Each shoulder drive of a 45 kg humanoid robot needs a mount between the front and back plates of the torso. The same part gives the robot its lifting point. Datum: the shoulder's axis, with x outward from the drive's mounting face, y to the back and z up.

- Drive, on the inner side: case 70 mm in diameter, pilot 43.9 mm wide and 1.5 mm high, four M4 threads on a 62 mm circle at 45°. A 34 mm shaft turns outward from it.
- Torso plates: inner faces at y = ±44, with M4 screws at x = 4, z = ±24.
- Lifting eye: M8 to DIN 580 with a 13 mm shank, upright at x = -2, y = 0, its collar seated at z = 50.
- Loads: 54 N m from the arm about the shaft or across it; 900 N upward at the eye, if one eye catches the robot.
- 80 a year, used indoors.

The drive wants a flat face and a true bore, so this is a plate milled from 6061, 8 mm thick. Its 44 mm bore centres the drive, and four countersunk screws hold it from outside. The plate is 88 mm wide to fill the gap between the torso plates. Their M4 screws go into its edges, where the thickness leaves 2 mm of metal on each side of the thread.

The eye's axis lies 2 mm inside the mounting face, so a 20 mm wide lug rises from the top edge and thickens inward to a block 13 mm high. This gives the M8 shank 13 mm of metal, but a hole that ended at z = 37, level with the shank's tip, would not give it its full thread: there the plate stands 2 mm into the hole's path and would stop drill and tap. So the hole runs 4 mm deeper, to z = 33, and the eye's collar seats. The groove that this leaves in the mounting face, 2 mm deep and 7 mm wide, does no harm. The block starts at z = 37, 2 mm above the drive's case.

Behind the groove, the lug's root still has 20 × 6 mm, and the eye pulls 7 mm off the middle of that. This makes at most 900 × 7 / 120 = 53 MPa of bending and 8 MPa of tension, so 6061 is enough.

The part in OpenSCAD (millimetres):

```openscad
// Shoulder plate. z = 0 is the shoulder's axis; x counts from the robot's middle, so the drive's mounting face is x = 130.

$fn = 96;
eps = 0.01;

LEAD_IN = 0.5;
CLEAR = 4.5;  // ISO 273 clearance hole for M4
PITCH_4 = 0.7;
PITCH_8 = 1.25;
GEAR_D = 70;  // flat-cup unit of the CSD class, size 20
PILOT_D = 44;
FRAME_Y = 44;
SHOULDER_PLATE_X = [130, 138];
SHOULDER_PLATE_HALF = 38;
HOIST_X = 128;
HOIST_Z = [37, 50];
HOIST_LUG = 20;
HOIST_BLEND = 5.5;
SHOULDER_SCREWS_Z = 24;

inner = SHOULDER_PLATE_X[0];
outer = SHOULDER_PLATE_X[1];

// Length of thread beyond the screw's tip.
function run_out(pitch) = ceil(6.4 * pitch) / 2;

// The plate's outline, with the inside corners beside the hoist lug rounded.
module plate_outline() {
    r = HOIST_BLEND;
    square([2 * FRAME_Y, 2 * SHOULDER_PLATE_HALF], center = true);
    translate([-HOIST_LUG / 2, 0]) square([HOIST_LUG, HOIST_Z[1]]);
    for (side = [0, 1])
        mirror([side, 0])
            translate([HOIST_LUG / 2, SHOULDER_PLATE_HALF])
                difference() {
                    translate([-1, -1]) square(r + 1);
                    translate([r, r]) circle(r);
                }
}

// A bore through the plate along x, with a 45 degree cone that opens to the mouth's diameter at the back.
module bore(d, mouth) {
    depth = (mouth - d) / 2;
    rotate([0, 90, 0]) {
        translate([0, 0, inner - eps])
            cylinder(d = d, h = outer - inner + 2 * eps);
        translate([0, 0, outer - depth])
            cylinder(d1 = d, d2 = mouth + 2 * eps, h = depth + eps);
    }
}

// The pilot bore and four countersinks that take a joint module.
module mount() {
    bore(PILOT_D, PILOT_D + 2 * LEAD_IN);
    // For ISO 10642 heads.
    for (angle = [45 : 90 : 315])
        rotate([angle, 0, 0])
            translate([0, (GEAR_D - 8) / 2, 0])
                bore(CLEAR, 2.24 * 4);
}

module hoist_thread() {
    bottom = HOIST_Z[0] - run_out(PITCH_8);
    translate([HOIST_X, 0, bottom])
        cylinder(d = 8, h = HOIST_Z[1] - bottom + eps);
}

module side_threads() {
    depth = 8 + run_out(PITCH_4);
    for (side = [1, -1], z = [SHOULDER_SCREWS_Z, -SHOULDER_SCREWS_Z])
        translate([(inner + outer) / 2, side * (FRAME_Y - depth), z])
            rotate([-90 * side, 0, 0])
                cylinder(d = 4, h = depth + eps);
}

difference() {
    union() {
        translate([inner, 0, 0])
            rotate([90, 0, 90])
                linear_extrude(outer - inner)
                    plate_outline();
        translate([HOIST_X - HOIST_LUG / 2, -HOIST_LUG / 2, HOIST_Z[0]])
            cube([outer - HOIST_X + HOIST_LUG / 2, HOIST_LUG, HOIST_Z[1] - HOIST_Z[0]]);
    }
    hoist_thread();  // its run-out leaves a groove in the mounting face
    mount();
    side_threads();
}
```
